A steel ram 339.8 mm in diameter carries two hangers of a forging manipulator and slides sideways ±250 mm. It bends too much at the hangers, and they need a surface to turn on. Design the piece that goes over it. From the ram's middle:
- The ram's bearings are centred at ±1,640 mm.
- Hangers at ±1,140 mm, 1.83 MN down on each. They and a barrel between them swing on greased bronze bushes bored 440 mm.
- The hangers' outer thrust faces lie at ±1,253 mm. A retaining ring 35 mm thick, 346 mm bore and 520 mm outside must be fixed to each end of the piece, with 2 mm of play to the hanger.
- Fixed covers start at ±1,542 mm.
- Side thrust: 1.0 MN, passed from the ram by a 50 mm cross dowel at the middle.
- Three a year.

At full shift the less loaded bearing carries 1.55 MN, and its hanger hangs 750 mm away: 1.16 MN m, or 300 MPa in a bare ram. A sleeve shares that moment and moves the bare ram's worst section out to the sleeve's end, where 635 mm of lever gives 255 MPa.

I saw it from S355 and grind it to 439.8 mm outside and 339.9 mm inside. It slides over the ram with 0.1 mm and runs in the bushes with 0.2 mm. The wall of 50 mm brings the sleeve's own stress to about 140 MPa.

The length, 2,510 mm, follows from the hanger faces and their play. At full shift the rings stop 2 mm short of the covers.

Each end has 16 threads M16, 30 mm deep, in the middle of the wall. In grade 10.9 they hold about 2 MN against 1.0 MN of thrust. A 50 mm hole right through the middle takes the dowel.

The model, in CadQuery:

```python
"""Ram sleeve. It stiffens the ram, and takes the hangers' load out to its own ends, nearer the bearings"""

import cadquery as cq

PITCH = {4: 0.7, 8: 1.25, 12: 1.75, 16: 2, 20: 2.5, 22: 1.5, 24: 3, 33: 2, 36: 4, 48: 5, 60: 2, 64: 6, 110: 6, 210: 4}
TAP_DEPTH = 48
RUN = 0.2  # about H8/e8, taken off the pin
LEAD_IN = 1
RAM_D = 340
HANGER_X = 1140
COLLAR_W = 300
RAM_SLEEVE_D = 440
RAM_RING_L = 35
RAM_RING_BOLT_R = 195
RAM_RING_BOLTS = 16
RAM_RING_X = HANGER_X + COLLAR_W / 2 - RAM_RING_L
DOWEL_D = 50


def tapped(points, d, depth=TAP_DEPTH):
    """The cutter for a blind thread at each of the points."""
    thread = points.circle(d / 2).extrude(-depth)
    drill = points.circle((d - PITCH[d]) / 2).extrude(-(depth + 3 * PITCH[d]))
    return thread.union(drill)


sleeve = (
    cq.Workplane("XY")
    .circle((RAM_SLEEVE_D - RUN) / 2)
    .circle((RAM_D - RUN / 2) / 2)
    .extrude(RAM_RING_X, both=True)
    .faces("|Z")
    .edges()
    .chamfer(LEAD_IN)
)

dowel_hole = cq.Workplane("YZ").circle(DOWEL_D / 2).extrude(RAM_SLEEVE_D, both=True)

bolt_circle = (
    cq.Workplane("XY", origin=(0, 0, RAM_RING_X))
    .polarArray(RAM_RING_BOLT_R, 0, 360, RAM_RING_BOLTS)
)
bolt_holes = tapped(bolt_circle, 16, 30)

result = sleeve.cut(dowel_hole).cut(bolt_holes).cut(bolt_holes.mirror("XY"))
```
